This is the bottom of a robot's hollow stainless pedestal, through which the pedestal is held to its platform. Centre the datum on the pedestal. The welded shell has 4 mm walls, with inside faces at x = ±138 and y = ±266 and 12 mm inside corners; its x = 138 side is open between y = ±220. Below lie a 2 mm deck and a 15 mm plate with eight M12 threads at x = ±85, y = ±75 and ±220. Screws go in from above, inside the shell. A hard stop of the arm tips the pedestal with an estimated 3.7 kN m in any direction. 300 are made yearly, for a dry hall.

Tipping across the narrow side is the worst case. About the edge at x = 138, the far row of four screws has a lever of 223 mm and the near row 53 mm. Each far screw then pulls about 3.9 kN.

That force acts 53 mm from the shell's wall, so it bends the plate by 207 N m over a strip about 145 mm wide. At 12 mm thick the stress is about 60 MPa along the closed wall. The open side is held only at the shell's lips and has to be tested. The material is 304, like the shell, for welding.

The piece is laser-cut flat, 275 × 531 mm, to sit inside the shell. Its 14 mm corners clear the shell's 12 mm bends. Its sides have a gap of 0.5 mm each, which the weld bridges. At 276 × 532 mm the plate would be exactly as large as the room between the walls, and would jam wherever it is cut a little large or the shell is folded a little tight. Eight 13.5 mm holes take the screws. The middle carries little of this load, so a 110 × 380 mm window removes nearly 4 kg.

The model, in FreeCAD:

```python
"""Pedestal foot."""

import FreeCAD as App
import Part
from FreeCAD import Vector

CLEAR = {3: 3.4, 4: 4.5, 5: 5.5, 6: 6.6, 8: 9, 10: 11, 12: 13.5, 16: 17.5}

SHELL_X = 142
SHELL_Y = 270
SHELL_T = 4
SHELL_R = 12
FOOT_T = 12
FOOT_GAP = 0.5  # on each side, as cutting and folding vary; the weld bridges it
PEDESTAL_SCREWS = [(x, y) for x in (-85, 85) for y in (-220, -75, 75, 220)]


def centred(w, h, r, t):
    """A plate with rounded corners, centred on the z axis and standing on z = 0."""
    box = Part.makeBox(w, h, t, Vector(-w / 2, -h / 2, 0))
    return box.makeFillet(r, [e for e in box.Edges if e.BoundBox.ZLength > t / 2])


foot = centred(2 * (SHELL_X - SHELL_T - FOOT_GAP), 2 * (SHELL_Y - SHELL_T - FOOT_GAP), SHELL_R + 2, FOOT_T)
foot = foot.cut(centred(110, 380, 30, FOOT_T))
for x, y in PEDESTAL_SCREWS:
    foot = foot.cut(Part.makeCylinder(CLEAR[12] / 2, FOOT_T + 2, Vector(x, y, -1)))

result = foot
Part.show(result)
```
